- Seals a cast side cover to the shoulder of an industrial arm against dust and splashes (IP54), at 0 to 45 °C.
- Datum: x from the base axis, z from the mounting face, in mm.
- Both rims share this outline: bottom edge at z 228.5 from x −67 to 65, corner radii 7; front edge up to (65, 298), a hollow corner of radius 60; round end of radius 68 about (45, 385); rear corner (−67, 322), radius 170.
- The shoulder's wall is 4.5 wide at the rim, with 10.6 mm bosses at the screws.
- The cover's rim is about 3.5 wide, flush with the shoulder's outside, with 14 mm bosses at the screws.
- Seven M4 screws, tightened to 1 N m: (−61.4, 234.1), (59.4, 234.1), (74.3, 318.8), (107.1, 374.2), (75.9, 439.9), (2, 431), (−47.5, 346.2).
- No metal stop limits the squeeze.
- The cover comes off for service.
- 400 a year, two per arm.

Few screws must squeeze a long seal: the bottom pair stand 121 mm apart. At 1 N m an M4 pulls about 1 / (0.2 × 0.004) = 1.25 kN, so seven give 8.7 kN. The band is therefore narrow. At 4.2 mm wide it covers about 2,900 mm² with its lobes. The cover's narrower rim presses about 2,400 mm² of that, at about 3.6 MPa. The band just fills the shoulder's 4.5 mm wall, set 0.3 mm in from the edge so that it doesn't show.

The material is soft NBR sheet of 45 Shore A, which stands coolant and oil, 1 mm thick and meant to close to 0.8 mm. Round each screw the band grows into a 9 mm lobe with a 4.5 mm hole, so the screws also hold the gasket in place while the cover goes on.

A flat piece has no hand. The same gasket, turned over, fits the other side, and one cutting outline serves all 400.

CAD program (build123d, mm):

```python
"""Shoulder gasket, drawn flat: y here is the brief's z, and the thickness runs along z from 0."""

import math
from collections import namedtuple
from build123d import *

J2_AHEAD, J2_HEIGHT = 45, 385
LEAD_IN = 0.5
GASKET_WIDTH = 4.2
GASKET = 1
Hub = namedtuple("Hub", "x y r")  # in an outline: a round end about this centre; other entries are (x, y, corner radius)
Cover = namedtuple("Cover", "rim top height screws thread seat")
DISC_TOP = 227.5
SHOULDER_SILL = DISC_TOP + 1
SHOULDER_COVER = Cover(
    rim=[(-67, SHOULDER_SILL, 7), (65, SHOULDER_SILL, 7), (65, 298, 60), Hub(J2_AHEAD, J2_HEIGHT, 68), (-67, 322, 170)],
    top=[(-46, SHOULDER_SILL + 7, 5), (58, SHOULDER_SILL + 7, 4), (58, 301, 60), Hub(J2_AHEAD + 1, J2_HEIGHT - 1, 57), (-52, 320, 150)],
    height=28, thread=4, seat=7,
    screws=[(-63, SHOULDER_SILL + 4), (61, SHOULDER_SILL + 4), (74, 319), (108, 374), (76, 440), (2, 431), (-47, 346)])


def polar(r, angle, about=(0, 0)):
    return about[0] + r * math.cos(math.radians(angle)), about[1] + r * math.sin(math.radians(angle))


PITCH_OF = {3: 0.5, 4: 0.7, 5: 0.8, 6: 1, 8: 1.25}
CLEAR = {3: 3.4, 4: 4.5, 5: 5.5, 6: 6.6, 8: 9, 10: 11}


def arcs_of(corners, inset=0):
    """The arcs (start, middle, end) of an anticlockwise outline, set in by so much; straight lines join them."""
    lines = []
    for a, b in zip(corners, corners[1:] + corners[:1]):
        ra, rb = (c[2] if isinstance(c, Hub) else 0 for c in (a, b))
        out = math.atan2(b[1] - a[1], b[0] - a[0]) - math.pi / 2 + math.asin((ra - rb) / math.dist(a[:2], b[:2]))
        lines.append((out, a[0] * math.cos(out) + a[1] * math.sin(out) + ra - inset))
    arcs = []
    for corner, (p, kp), (q, kq) in zip(corners, lines[-1:] + lines, lines):
        if isinstance(corner, Hub):
            turn, r, centre = (q - p) % math.tau, corner.r - inset, corner[:2]
        else:
            turn = math.remainder(q - p, math.tau)
            r = max(corner[2] - inset, 1) if turn > 0 else -max(corner[2] + inset, 1)
            centre = ((kp - r) * math.sin(q) - (kq - r) * math.sin(p)) / math.sin(turn), ((kq - r) * math.cos(p) - (kp - r) * math.cos(q)) / math.sin(turn)
        arcs.append([polar(r, math.degrees(p + turn * t), centre) for t in (0, 0.5, 1)])
    return arcs


def outline(corners, inset=0, on=Plane.XY):
    arcs = [[on.from_local_coords(p) for p in arc] for arc in arcs_of(corners, inset)]
    return Wire([edge for arc, after in zip(arcs, arcs[1:] + arcs[:1]) for edge in (Edge.make_three_point_arc(*arc), Edge.make_line(arc[2], after[0]))])


def polygon(points, on=Plane.XY):
    return Wire.make_polygon([on.from_local_coords(p) for p in points])


def spun(profile):
    """The solid of a half section (r, z) about z."""
    return Solid.revolve(Face(polygon(profile, Plane.XZ)), 360, Axis.Z)


def rim_screws(cover):
    """Each screw's spot on the rim, its thread and 1 mm inside the edge, and the way out from there."""
    edge, line, found = outline(cover.rim), outline(cover.rim, cover.thread + 1), []
    for spot in cover.screws:
        at = line.distance_to_with_closest_points(Vector(spot))[1]
        way = (edge.distance_to_with_closest_points(at)[1] - at).normalized()
        found.append(((round(at.X, 1), round(at.Y, 1)), round(math.degrees(math.atan2(way.Y, way.X)))))
    return found


def rim_spots(cover):
    return [spot for spot, _ in rim_screws(cover)]


WAYS = {"+X": (1, 0, 0), "-X": (-1, 0, 0), "+Y": (0, 1, 0), "-Y": (0, -1, 0), "+Z": (0, 0, 1), "-Z": (0, 0, -1)}
DRILL_POINT, JIG_POINT = 140, 118  # what lies aslant is drilled through a jig


def point(way, at, spot):
    """A spot on a face; its two figures are the other two of x, y and z, in that order."""
    figures = list(spot)
    figures.insert("XYZ".index(way[1]), at)
    return Vector(*figures)


def on_face(way, at, spot=(0, 0), x_way=None):
    return Plane(point(way, at, spot), x_dir=x_way or ((0, 1, 0) if way[1] == "X" else (1, 0, 0)), z_dir=WAYS[way]).location


def place_of(cut, spot):
    return (Location() if cut.frame is None else cut.frame) * on_face(cut.way, cut.at, spot)


def cutter(cut):
    r, deep = cut.d / 2, cut.depth
    tip = lambda radius: radius / math.tan(math.radians((DRILL_POINT if cut.frame is None else JIG_POINT) / 2))
    if cut.kind == "tap":
        core, full = r - PITCH_OF[cut.d] / 2, deep + 3 * PITCH_OF[cut.d]
        wall = [(r, cut.above), (r, -deep), (core, -deep), (core, -full), (0, -full - tip(core))]
    elif cut.kind == "bore":
        wall = [(r + LEAD_IN + cut.above, cut.above), (r, -LEAD_IN), (r, -deep), (0, -deep)]
    elif cut.island:
        inner = cut.island / 2
        return spun([(inner - LEAD_IN, cut.above), (r, cut.above), (r, -deep), (inner, -deep), (inner, -LEAD_IN), (inner - LEAD_IN, 0)])
    elif cut.kind == "sink":
        wall = [(r, cut.above), (r, 0), (0, -r)]
    else:
        wall = [(r, cut.above), (r, -deep), (0, -deep - (0 if cut.kind == "mill" else tip(r)))]
    return spun([(max(r, cut.island / 2), z) for r, z in [(0, cut.above), *wall]])


def machine(cuts):
    """Cuts these features into the part that is being built: seats first, then holes."""
    for kinds in (("mill",), ("bore",), ("drill", "tap", "ream"), ("sink",)):
        tools = [tool.moved(place_of(cut, spot)) for cut in cuts.values() if cut.kind in kinds for tool in [cutter(cut)] for spot in cut.spots]
        if tools:
            add(tools, mode=Mode.SUBTRACT)


def band(rim, spots, thread, inset=0.3):
    """A gasket: narrow, so that its screws can squeeze it, with a lobe round each of them."""
    with BuildSketch() as sketch:
        add(Face(outline(rim, inset)))
        add(Face(outline(rim, inset + GASKET_WIDTH)), mode=Mode.SUBTRACT)
        with Locations(*spots):
            Circle(thread + 0.5)
            Circle(CLEAR[thread] / 2, mode=Mode.SUBTRACT)
    return sketch.sketch


def gasket_blank(cover):
    return band(cover.rim, rim_spots(cover), cover.thread)


flat = gasket_blank(SHOULDER_COVER)
thick = GASKET
cuts = None

with BuildPart() as part:
    extrude(flat, thick, dir=(0, 0, 1))
    machine(cuts or {})

result = part.part
```
